Resin is moulded under pressure into the lower half of a motor's lead outlet. The part wanted here closes the upper half: it stops the resin, then seals and supports the leads in service to IP55.

Take the ledge in the outlet as z = 0.

- Seat above the ledge: 7.8 × 16.4 at its mouth, 7.3 deep, corners R0.6, narrowing downward at 0.5° a side.
- Leads: four of Ø2.3, in line along the seat's long side, 3.8 apart.
- One long wall has three windows, 2.7 wide and 1.2 high, 5.8 apart, with sills at z = 1.6. The wall is 1.1 thick, and nothing may show outside it.
- It is pushed in from above without tools and must not be driven out by the resin.

Yearly need: 60,000.

Sealing four round leads and an oblong seat at once needs an elastic part, so this is moulded NBR.

The block takes the seat's own outline and 0.5° taper, and fits closer the further it is pushed. It is 7 mm high, which leaves its top 0.3 mm below the rim. Four 2.0 mm holes grip the leads. Between them 1.8 mm of rubber remains, and 2.9 mm toward each long wall.

Three barbs on one side enter the windows. Each is 2.5 mm wide, 0.1 mm clear at either end, and stands out 0.6 mm, so it stays inside the 1.1 mm wall. The underside slopes and lets the bush slide down. The upper face is flat at 2.8 mm, level with the window's top edge, and catches there when resin pushes from below. That flat face is also where the mould parts.

A plain block would not surely seal. Seated, it is only 0.005 mm wider than the seat, and holes of 2.3 mm would not squeeze the leads at all, while rubber of this size is moulded to some ±0.2 mm. At 2.0 mm, even a hole that comes out at 2.2 mm squeezes its lead. Round the block runs a lip 0.25 mm high at z = 0.8, below the windows, since water can enter there too. On a block 0.2 mm too narrow it is still squeezed by 0.15 mm a side. The lip is soft enough to strip from the mould.

Leads and lip displace some 31 mm³ of rubber, which lengthens the seated block by up to 0.3 mm; the room under the rim takes that until the mould shuts. The leads are wetted with alcohol, so that the bush slides along them by hand, and dry before the resin comes.

The barbs alone cannot hold the bush against the resin. On some 100 mm² of underside each MPa pushes with about 100 N, and the barbs bear on only 3 × 2.5 × 0.6 = 4.5 mm², which makes 22 MPa; soft rubber folds long before that. They keep the bush in place until the mould shuts. From then on the mould must hold it. Its designer is asked for an insert, split along the row of leads, with four 2.4 mm holes for them. Its nose, 7.6 × 16.2 mm with corners R0.6, reaches 0.3 mm into the outlet and bears on the bush's top until the resin has set. A block that has lengthened is pressed back by it, and its surplus rubber bulges down past the ledge, where the outlet is still empty.

CAD program (CadQuery, mm):

```python
"""Power bush. z = 0 is the ledge in the outlet."""

import cadquery as cq

DRAFT = 0.5  # mouldings
LEAD_D = 2.3
LEAD_GRIP = 0.3  # the holes are this much narrower than the leads
LEAD_PITCH = 3.8
PAD_CORNER = 0.6
OUTLET_H = 16.4
POWER_BUSH_LEN, POWER_BUSH_W, POWER_BUSH_H, POWER_BUSH_SUNK = 7.8, 16.4, 7, 0.3
WINDOW_W, WINDOW_H, WINDOW_PITCH, WINDOW_SILL = 2.7, 1.2, 5.8, 10.7
OUTLET_LEDGE = OUTLET_H - POWER_BUSH_H - POWER_BUSH_SUNK
BARB = 0.6
LIP, LIP_AT = 0.2, 0.8  # beyond the block's top outline, and so 0.25 beyond its tapered side
LEADS = ("earth", "U", "W", "V")
LEAD_PLACES = {name: (k - 1.5) * LEAD_PITCH for k, name in enumerate(LEADS)}

catch = WINDOW_SILL + WINDOW_H - OUTLET_LEDGE
face = -POWER_BUSH_LEN / 2

# drawn at the top and extruded downward; local x runs along the bush's width
bush = (
    cq.Workplane("YX", origin=(0, 0, POWER_BUSH_H))
    .placeSketch(cq.Sketch().rect(POWER_BUSH_W, POWER_BUSH_LEN).vertices().fillet(PAD_CORNER))
    .extrude(POWER_BUSH_H, taper=DRAFT)
)

# the lip that seals below the windows, sloped above and below
lip = (
    cq.Workplane("XY", origin=(0, 0, LIP_AT))
    .placeSketch(
        cq.Sketch()
        .rect(POWER_BUSH_LEN + 2 * LIP, POWER_BUSH_W + 2 * LIP)
        .vertices()
        .fillet(PAD_CORNER + LIP)
    )
    .extrude(2 * LIP, taper=45)
    .mirror("XY", (0, 0, LIP_AT), union=True)
)
bush = bush.union(lip)

for k in (-1, 0, 1):
    barb = (
        cq.Workplane("XZ", origin=(0, k * WINDOW_PITCH, 0))
        .polyline([
            (face + 0.2, catch),
            (face - BARB, catch),
            (face - BARB, catch - 0.4),
            (face + 0.2, catch - WINDOW_H),
        ])
        .close()
        .extrude(WINDOW_W / 2 - 0.1, both=True)
    )
    bush = bush.union(barb)

result = (
    bush.faces(">Z")
    .workplane(origin=(0, 0, POWER_BUSH_H))
    .pushPoints([(0, y) for y in LEAD_PLACES.values()])
    .hole(LEAD_D - LEAD_GRIP)
)
```
